The player presses the strings down on this board, glued on a guitar's neck. 3,000 a year; it sees sweat, wear and dry winters.

Measure x from the bridge line and height from the neck's face.
- The neck's face is 59 mm wide at x = 167 and 43 mm at x = 628.65, where the nut stands. Strips 1.5 mm thick cover both long sides and the end at x = 167.
- 22 frets, at 628.65 × 2^(−n/12). Wire: crown 1.2 mm high, tang 1.4 mm deep, 0.5 mm thick and 0.9 mm over its barbs. The tangs can be trimmed at their ends.
- Strings lie 7.3 mm high at the nut, 0.1 mm above the fret line, on a 305 mm radius.
- Two 3 mm pins stand 2.5 mm out of the neck at (192, −10) and (577, 10).
- Ten marker discs, 5.9 x 2 mm: midway before frets 3, 5, 7, 9, 15, 17, 19 and 21, and a pair at 12.

Rosewood is hard and oily enough to be played bare. The height follows from the strings: 7.3 − 0.1 − 1.2 = 6 mm at the crest, rounded to the 305 mm radius.

The board is routed, then slotted with a 40 mm saw that follows the radius. Slots are 0.6 mm wide, so the tang slides in and its 0.9 mm barbs bite. They are 1.8 mm deep, 0.4 mm more than the tang, so the crown seats first.

The saw's centre stops 8.5 mm short of each edge. Its run-out then ends just inside the wood, and no slot shows or opens against the side strips.

Pin holes are 3.05 mm in diameter and 3.5 mm deep, which leaves over 2 mm of wood above them. Their two positions, far apart, fix the board while the glue is wet. Marker pockets are 6 mm wide, and along the middle 2 mm deep, for discs flush with the surface. The pair at fret 12 stands at y = ±17, where the surface slopes 3.2° but the pockets' floors are level. In pockets 2 mm deep, each of these two discs would stand 0.18 mm proud at its outer edge and lie 0.15 mm low at its inner one. These two pockets are therefore 1.8 mm deep at their centres; their discs stand proud all round, by 0.05 to 0.38 mm, and are sanded to the radius before the frets go in.

CAD program (FreeCAD, mm):

```python
"""Fingerboard."""

from math import cos, sin

import FreeCAD as App
import Part
from FreeCAD import Vector

SCALE, FRETS = 628.65, 22
BINDING_T = 1.5
GLUE_PLAY = 0.05
NUT_W = 43
BOARD_END = 167
BOARD_END_W = 59
BOARD_T, BOARD_R = 6, 305
SLOT_W, SLOT_DEPTH = 0.6, 1.8  # sawn, for standard fret wire: tang 0.5, 0.9 over its barbs
SAW_D, SAW_STOP = 40, 8.5  # the slots are blind: the saw's centre stops so far short of the board's edges
BOARD_PINS = [(192, -10), (577, 10)]
BOARD_PIN_D = 3
BOARD_PIN_STAND = 2.5
DOT_D, DOT_H, DOT_FRETS, DOT_PAIR_Y = 6, 2, (3, 5, 7, 9, 15, 17, 19, 21), 17
DOT_PAIR_DEPTH = 1.8  # the surface slopes here: the pair's discs stand proud, and are sanded to the radius
BOARD_PIN_HOLE = BOARD_PIN_D + GLUE_PLAY


def fret_x(n):
    return SCALE * 2 ** (-n / 12)


def half_width(x):
    return (NUT_W + (BOARD_END_W - NUT_W) * (SCALE - x) / (SCALE - BOARD_END)) / 2


def camber(y):
    """How far the board's radius has fallen at y."""
    return BOARD_R - (BOARD_R**2 - y**2) ** 0.5


DOTS = [((fret_x(n - 1) + fret_x(n)) / 2, y) for n, y in [*((n, 0) for n in DOT_FRETS), (12, DOT_PAIR_Y), (12, -DOT_PAIR_Y)]]


def cambered(height):
    """All that lies under the board's radius, with its crest at this height."""
    cylinder = Part.makeCylinder(BOARD_R, 4 * SCALE)
    # turned about Y, so that the cylinder's seam lies at the bottom, clear of the board
    cylinder.Placement = App.Placement(Vector(-2 * SCALE, 0, height - BOARD_R), App.Rotation(Vector(0, 1, 0), 90))
    return cylinder


def board_plan():
    corners = [Vector(x, side * (half_width(x) - BINDING_T), 0) for x, side in ((BOARD_END + BINDING_T, -1), (SCALE, -1), (SCALE, 1), (BOARD_END + BINDING_T, 1))]
    return Part.Face(Part.makePolygon(corners + corners[:1]))


def fret_slot(n):
    """What the saw clears for fret n, its centre running round the board's radius."""
    angle = (half_width(fret_x(n)) - BINDING_T - SAW_STOP) / BOARD_R
    s, c = sin(angle), cos(angle)
    bottom = BOARD_R - SLOT_DEPTH
    path = bottom + SAW_D / 2
    top = bottom + SAW_D
    tip_y, tip_z = path * s + SAW_D / 2 * c, path * c - SAW_D / 2 * s
    bottom_left, bottom_right = Vector(0, -bottom * s, bottom * c), Vector(0, bottom * s, bottom * c)
    top_left, top_right = Vector(0, -top * s, top * c), Vector(0, top * s, top * c)
    arcs = [
        Part.Arc(bottom_left, Vector(0, 0, bottom), bottom_right),
        Part.Arc(bottom_right, Vector(0, tip_y, tip_z), top_right),
        Part.Arc(top_right, Vector(0, 0, top), top_left),
        Part.Arc(top_left, Vector(0, -tip_y, tip_z), bottom_left),
    ]
    slot = Part.Face(Part.Wire([arc.toShape() for arc in arcs])).extrude(Vector(SLOT_W, 0, 0))
    return slot.translated(Vector(fret_x(n) - SLOT_W / 2, 0, BOARD_T - BOARD_R))


board = board_plan().extrude(Vector(0, 0, BOARD_T + 1)).common(cambered(BOARD_T))
for n in range(1, FRETS + 1):
    board = board.cut(fret_slot(n))
for x, y in BOARD_PINS:
    board = board.cut(Part.makeCylinder(BOARD_PIN_HOLE / 2, BOARD_PIN_STAND + 1, Vector(x, y, 0)))
for x, y in DOTS:
    depth = DOT_PAIR_DEPTH if y else DOT_H
    board = board.cut(Part.makeCylinder(DOT_D / 2, BOARD_T, Vector(x, y, BOARD_T - camber(y) - depth)))

result = board
Part.show(result)
```
